This part closes the upper front of a robot mower's tubular cage and carries its lamps and sensor housing. Two 30 mm square tubes, 626 mm apart over their outer faces, rise upright to a knee and then lean back at 53 degrees from the horizontal for 171 mm, up to a cross tube; below the knee they run on for 137 mm, and the lowest 75 mm between them stay open. Two lamps, 118 × 40 mm, face forward 29 mm below the knee and 179 mm to each side of the middle, each on two M4 screws 80 mm apart with a cable between them. On the slope, a housing whose foot narrows upward from 200 to 128 mm wide covers the strip from 17 to 107 mm above the knee, and its leads pass inside. Branches and hands touch it, in all weathers; 300 a year.

The two faces meet at one straight line, so a single sheet with one 37 degree bend covers both and leaves no seam at the knee. I use 1.5 mm DC01, which bends cleanly and can be welded to the tubes along its edges. Bare, it would rust, so it is painted with the cage after welding.

The sheet is 626 mm wide, flush with the tubes. Its sloping face is 169 mm long and stops 2 mm short of the top. The upright band is 62 mm high, enough for the 40 mm lamps with about 9 mm above and 13 mm below.

Each lamp gets two 4.5 mm screw holes and a 10 mm cable hole. Under the sensor housing a window of 100 × 62 mm passes the leads and stays inside the housing's foot, which covers it. All is laser-cut before bending. The outer edges are broken by 0.3 mm, since hands meet them.

CAD program (FreeCAD, mm):

```python
"""Nose panel, with its sloping face laid flat. The origin is the middle of the knee, on the inside; y runs up the slope and z outward, and the lamps' band is bent down."""

import FreeCAD as App
import Part
from FreeCAD import Vector
from math import cos, radians, sin, tan

EDGE_BREAK = 0.3  # laser-cut pieces are tumbled, or brushed if they are large; the break is drawn on the large ones that a hand meets
SHEET = 1.5
CAGE_TOP = 645
CAGE_FRONT = -472
CAGE_NOSE_X = 313
NOSE_Y = -575
NOSE_SLOPE = 53
NOSE_BAND = 62
NOSE_Z = CAGE_TOP - (CAGE_FRONT - NOSE_Y) * tan(radians(NOSE_SLOPE))
LAMP_X = 179
LAMP_Z = 479
LAMP_SCREW = 40
X, Y, Z = Vector(1, 0, 0), Vector(0, 1, 0), Vector(0, 0, 1)

NOSE_TURN = 90 - NOSE_SLOPE

x, slope = CAGE_NOSE_X, round((CAGE_TOP - NOSE_Z) / sin(radians(NOSE_SLOPE)) - 2)
turn = App.Rotation(X, NOSE_TURN)
r = SHEET  # inside radius of the bend
back = r * tan(radians(NOSE_TURN) / 2)


def on_slope(y, z):
    return Vector(-x, y, z)


def on_band(y, z):
    return turn.multVec(Vector(-x, y, z))


def bend(radius):
    """The middle of a bend's arc."""
    half = radians(NOSE_TURN) / 2
    return Vector(-x, back - radius * sin(half), -r + radius * cos(half))


# The section through the sheet, drawn at its left end
profile = Part.Wire([
    Part.LineSegment(on_band(-NOSE_BAND, 0), on_band(-back, 0)).toShape(),
    Part.Arc(on_band(-back, 0), bend(r), on_slope(back, 0)).toShape(),
    Part.LineSegment(on_slope(back, 0), on_slope(slope, 0)).toShape(),
    Part.LineSegment(on_slope(slope, 0), on_slope(slope, SHEET)).toShape(),
    Part.LineSegment(on_slope(slope, SHEET), on_slope(back, SHEET)).toShape(),
    Part.Arc(on_slope(back, SHEET), bend(r + SHEET), on_band(-back, SHEET)).toShape(),
    Part.LineSegment(on_band(-back, SHEET), on_band(-NOSE_BAND, SHEET)).toShape(),
    Part.LineSegment(on_band(-NOSE_BAND, SHEET), on_band(-NOSE_BAND, 0)).toShape(),
])
panel = Part.Face(profile).extrude(X * (2 * x))

# The lamps' holes, square to the band
holes = [(4.5, a * LAMP_X + b * LAMP_SCREW) for a in (-1, 1) for b in (-1, 1)]
holes += [(10, a * LAMP_X) for a in (-1, 1)]
cutters = [
    Part.makeCylinder(d / 2, SHEET + 2, turn.multVec(Vector(hole_x, LAMP_Z - NOSE_Z, -1)), turn.multVec(Z))
    for d, hole_x in holes
]

window = Part.makeBox(100, 62, SHEET + 2, Vector(-50, 66 - 31, -1))  # behind the sensor pod
corners = [e for e in window.Edges if e.BoundBox.ZLength > SHEET]
cutters.append(window.makeFillet(8, corners))

for cutter in cutters:
    panel = panel.cut(cutter)

# The edges along the outline and the window, without the round holes, the corners through the sheet and the bend lines
edges = [
    e for e in panel.Edges
    if len(e.Vertexes) == 2
    and abs(e.Length - SHEET) > 0.01
    and not (abs(e.CenterOfMass.x) < 1 and abs(e.CenterOfMass.y) < 2)
]
panel = panel.makeChamfer(EDGE_BREAK, edges)

result = panel
Part.show(result)
```
